Fingers work close to a glue syringe's heated barrel, which runs at up to 150 °C, so a shell round its felt lagging must stay below 65 °C outside and shed hot-melt drips. On the barrel's axis, with heights from the barrel's underside, the shell is centred by a 49.4 mm disc at 0.5 to 3.5 mm and surrounds felt of 50 mm diameter up to 107.5; a 25.4 mm syringe drops in from above, and its ears and the cap's lugs turn within 46 mm diameter from 110.5 up to a cap flange that ends at 119. A support 18 mm wide enters behind at 75 to 99, 10 mm spacers on both sides at 98, an arm 19 × 12 mm on the right at 80 and an M4 peg on the left at 84, while a bracket stands 28 mm behind the axis; 300 a year.

PTFE suits both demands: it bears the barrel's 150 °C, and hot-melt glue peels off it. The felt does the insulating. With 4 mm of it, about 0.023 × 90 / 0.004 = 520 W/m² gets through, and I estimate 59 °C on the surface, still to be tested.

The bracket limits the outside. A 50 mm bore and a 2 mm wall make 54 mm, which leaves 1 mm of air behind. The lower end is open, so the jacket slides down over the finished lagging.

Near the top a 2.5 mm shelf covers the barrel's end. Its 27 mm hole passes the syringe with 0.8 mm a side, and the cap's lugs turn 0.5 mm above it. The wall goes on up as a collar of 47 mm bore past the cap's flange, so fingers don't meet that hot edge from the side.

The windows for support and arm have 1 mm of play all round. The body is round, so it is turned, and the openings are milled afterwards.

The part in build123d (millimetres):

```python
"""Jacket. Slides down over the lagging while the heater's leads lie coiled in a groove round the barrel; they are then drawn out through the arm's window.

z = 0 is the jacket's foot, 2 below the barrel's underside. The constants named Z, and JACKET_SHELF, count from the bench, 329 below that underside.
"""

import math
from build123d import *

RIGHT = (0, 1, 0)
UP = (0, 0, 1)
BOTH = (-1, 1)
CUT = Mode.SUBTRACT
CLEAR = {3: 3.4, 4: 4.5, 5: 5.5, 6: 6.6, 8: 9}
JACKET_D, JACKET_Z = 54, (327, 451)
JACKET_BORE, JACKET_SHELF, JACKET_NECK, JACKET_MOUTH = 50, (436.5, 439), 27, 47
PIVOT_Z = 427
SPACER_D = 10
PAD_W = 18
PAD_Z = (404, 428)
JACKET_SCREW_Z = 413
ARM_Z = 409
ARM_W = 19
ARM_H = 12


def on(point, way=UP, x=None):
    """A place at a point, with its z along a way."""
    return Location(Plane(origin=point, x_dir=x, z_dir=way))


def oblong(x0, x1, y0, y1, r=0):
    return [(x0, y0, r), (x1, y0, r), (x1, y1, r), (x0, y1, r)]


def centred(size, r, at=(0, 0), play=0):
    return oblong(*[middle + s * (length / 2 + play) for middle, length in zip(at, size) for s in BOTH], r)


def rod(points, way, d, length, mode=Mode.ADD):
    with Locations(*[on(p, way) for p in points]):
        Cylinder(d / 2, length, align=(Align.CENTER, Align.CENTER, Align.MIN), mode=mode)


def drill(points, way, d, depth):
    rod(points, way, d, depth, CUT)


def outline(corners):
    """A sketch through corners (x, y) or (x, y, radius)."""
    with BuildSketch() as shape:
        Polygon(*[c[:2] for c in corners], align=None)
        for r in sorted({c[2] for c in corners if len(c) > 2 and c[2]}):
            fillet([v for v in shape.vertices() if any(tuple(c[2:]) == (r,) and math.dist(c[:2], (v.X, v.Y)) < 1e-4 for c in corners)], r)
    return shape.sketch


def prism(plane, corners, length, voids=(), mode=Mode.ADD):
    with BuildSketch(plane) as section:
        add(outline(corners))
        for void in voids:
            add(outline(void), mode=CUT)
    extrude(section.sketch, amount=length, dir=plane.z_dir, mode=mode)


def turned(corners, mode=Mode.ADD):
    """Revolves corners (radius, z) about z."""
    with BuildSketch(Plane.XZ) as section:
        add(outline(corners))
    revolve(section.sketch, Axis.Z, mode=mode)


def jacket_openings():
    """For the support (PAD), the spacers (at PIVOT_Z), the peg (at JACKET_SCREW_Z) and the arm; z = 0 is the jacket's foot."""
    low, r = JACKET_Z[0], JACKET_D / 2
    prism(Plane.YZ.offset(-r), centred((PAD_W, PAD_Z[1] - PAD_Z[0]), 2.7, (0, sum(PAD_Z) / 2 - low), 1), 10, mode=CUT)
    drill([(0, -r, PIVOT_Z - low)], RIGHT, SPACER_D + 0.5, JACKET_D)
    drill([(0, -r, JACKET_SCREW_Z - low)], RIGHT, CLEAR[4], 8)
    prism(Plane.XZ.offset(-r), centred((ARM_W, ARM_H), 2.7, (0, ARM_Z - low), 1), 10, mode=CUT)


height, under, over = (z - JACKET_Z[0] for z in (JACKET_Z[1], *JACKET_SHELF))
r, bore, mouth, neck = JACKET_D / 2, JACKET_BORE / 2, JACKET_MOUTH / 2, JACKET_NECK / 2
with BuildPart() as jacket:
    turned([(bore, 0), (r, 0, 1), (r, height, 1), (mouth, height), (mouth, over), (neck + 1, over), (neck, over - 1), (neck, under), (bore, under)])
    jacket_openings()

result = jacket.part
```
